Design the lower part of a hand gear lever, between its handle and the sliding rail that it shifts. It turns on an 11.9 mm journal, which has 10.3 mm of length between a shoulder and a clip. With the lever upright and the journal as datum, a 12 mm round handle begins 110 mm above, and an 8 mm pin in the rail lies 110 mm below. The pin moves in a straight horizontal line, 45 mm to each side. The hand may push with 100 N at the handle's top, 263 mm above the journal. The place is dusty and sometimes wet. 300 are made a year.

The pin moves straight while the lever swings 22 degrees each way, so its distance from the journal grows from 110 to 118.8 mm. A slot takes that up: 8.2 mm wide, with its end centres at 109 and 121 mm, which leaves 1 mm and 2.2 mm in hand.

Everything lies in one plane, so a flat piece of 10 mm S355 does the job; it fits between shoulder and clip and welds to the handle. It is laser-cut, and the 12 mm pivot hole is reamed.

The plate is 32 mm wide and 246 mm long. At the pivot hole, 100 N x 263 mm bends it to about 16 MPa. The weakest place is the weld to the handle, where 100 N x 153 mm bends the 12 mm round to about 90 MPa, a quarter of the yield strength of S355. The width also leaves 11.9 mm beside the slot, and about 11 mm remains below it. The corners are rounded to 6 mm.

The model, in CadQuery:

```python
"""Speed foot, the lever's lower part. It lies flat: the journal's axis is Z, and the handle is toward +Y, which is up in use."""

import cadquery as cq

SPEED_RAIL = (1438, 375)
GEAR_PIVOT = (-385, 485)
FOOT = 10
SPEED_ARM = GEAR_PIVOT[1] - SPEED_RAIL[1]

SPEED_FOOT_TOP = 110

result = (
    cq.Workplane("XY")
    .box(32, SPEED_FOOT_TOP + SPEED_ARM + 26, FOOT)
    .translate((0, (SPEED_FOOT_TOP - SPEED_ARM - 26) / 2, 0))
    .edges("|Z")
    .fillet(6)
    .faces(">Z")
    .workplane(origin=(0, 0, 0))
    .hole(12)
    .center(0, -SPEED_ARM - 5)
    .slot2D(12 + 8.2, 8.2, 90)
    .cutThruAll()
)
```
